- Holds the coin slide of a coin press above the frame, and the coin guide beside it.
- Datum: midway between the two frame plates, on their tops, in the plane of the guide's right face.
- Frame plates: 20 mm thick, 50 mm apart; M6 threads 23.5 mm right, 35 mm in front and behind.
- Slide: underside 134 mm up; M5 threads 15.5 mm right, 33 mm in front and 11 mm behind.
- Guide: M4 screws from the left, at 17 mm up (36 in front, 30 behind) and 116 mm up (10 in front, 30 behind).
- Two swinging fingers cross the datum plane: one 15.4 to 18.4 mm in front, from 28 to 81 mm up, the other 18.4 to 22.4 mm in front, from 53 to 59 mm up.
- Load: 200 N down on the slide's end, 205 mm in front and 11.5 mm left.
- Indoors. 60 a year.

All the screws can be reached by one plate with a foot and a head, both bent to the right. It is 4 mm stainless 304, laser-cut, folded and polished.

The plate is 90 mm wide, so it stands on the full thickness of both frame plates. The 200 N tries to tip it over its front edge: 200 N × 160 mm / 80 mm puts 400 N on the rear foot screw. That bends the foot with 8.6 Nm. If 40 mm of its width share the load, the stress is about 80 MPa, well below the steel's 210. At 4 mm the plate also gives the M4 screws a full diameter of thread.

Foot and head are 34 and 24 mm deep, enough to hold their screws clear of the bends. Holes near a bend are drilled after folding, so that they stay round. A window of 11 × 58 mm lets both fingers swing through with at least 1.5 mm to spare.

The part in CadQuery (millimetres):

```python
"""Slide stand, from the brief's datum: x is to the rear, y up and z to the right."""

import cadquery as cq

DIE_X, DIE_Z = -63, 885
CHEEK_FRONT, CHEEK_T, CHEEK_GAP = -72, 20, 50
MID_Y = CHEEK_FRONT + CHEEK_T + CHEEK_GAP / 2
CHEEK_REAR = CHEEK_FRONT + 2 * CHEEK_T + CHEEK_GAP
CHEEK_YS = (CHEEK_FRONT + CHEEK_T / 2, CHEEK_REAR - CHEEK_T / 2)
CHEEK_TOP = 54
ROLL_D = 59.4
ROLL_GAP = 0.6
ANVIL = cq.Vector(ROLL_D + ROLL_GAP, 0)
NIP = ANVIL.x / 2
LEVER_T = 4
PIVOT_COLLAR = 2.5
LEVER_OUT = PIVOT_COLLAR + 0.1
GATE_AT = cq.Vector(18, 35)
LOWER_FINGER = (51.3, 4)
YOKE_Z = 95
SLOT_PITCH = 6
SLOTS = [k * SLOT_PITCH for k in (-1.5, -0.5, 0.5, 1.5)]  # fee, two blanks, small coin
SLIDE_X = DIE_X + NIP - SLOTS[3]
SLIDE_Z = 1078
SLIDE_FLOOR = 5
GUIDE_T = 4
PASSAGE_T = 3
GUIDE_X = DIE_X + NIP - PASSAGE_T / 2
GUIDE_SCREWS = [(-36, 17), (30, 17), (30, 116), (-10, 116)]
STAND_T, STAND_H, STAND_FOOT, STAND_HEAD, STAND_SCREW_X = 4, SLIDE_Z - SLIDE_FLOOR - DIE_Z - CHEEK_TOP, 34, 24, 56
STAND_SCREWS = [(27, y) for y in (-60, -16)]

GATE_BACK, GATE_SINK = LEVER_OUT + LEVER_T - CHEEK_GAP / 2, CHEEK_TOP - GATE_AT.y + 0.7
STAND_X = GUIDE_X + GUIDE_T

half = (CHEEK_REAR - CHEEK_FRONT) / 2

# the bent sheet, foot to head
stand = (
    cq.Workplane("YZ")
    .moveTo(0, STAND_FOOT)
    .lineTo(0, 2 * STAND_T)
    .tangentArcPoint((2 * STAND_T, 0), relative=False)
    .lineTo(STAND_H - 2 * STAND_T, 0)
    .tangentArcPoint((STAND_H, 2 * STAND_T), relative=False)
    .lineTo(STAND_H, STAND_HEAD)
    .lineTo(STAND_H - STAND_T, STAND_HEAD)
    .lineTo(STAND_H - STAND_T, 2 * STAND_T)
    .tangentArcPoint((STAND_H - 2 * STAND_T, STAND_T), relative=False)
    .lineTo(2 * STAND_T, STAND_T)
    .tangentArcPoint((STAND_T, 2 * STAND_T), relative=False)
    .lineTo(STAND_T, STAND_FOOT)
    .close()
    .extrude(half, both=True)
)

window = (
    cq.Workplane("XY")
    .box(2 * LEVER_T + 3, YOKE_Z - LOWER_FINGER[0] + 14, STAND_T, centered=(True, False, False))
    .edges("|Z")
    .fillet(2)
    .translate((GATE_BACK, LOWER_FINGER[0] - GATE_SINK - 6, 0))
)

stand = (
    stand.cut(window)
    .copyWorkplane(cq.Workplane("XY"))
    .pushPoints(GUIDE_SCREWS)
    .circle(2)  # M4
    .cutBlind(STAND_T)
    .copyWorkplane(cq.Workplane("XZ"))
    .pushPoints([(y - MID_Y, DIE_X + STAND_SCREW_X - STAND_X) for y in CHEEK_YS])
    .circle(3.3)
    .cutBlind(-STAND_T)
    .copyWorkplane(cq.Workplane("XZ", origin=(0, STAND_H, 0)))
    .pushPoints([(y - MID_Y, SLIDE_X + x - STAND_X) for x, y in STAND_SCREWS])
    .circle(2.75)
    .cutBlind(STAND_T)
)

result = stand
```
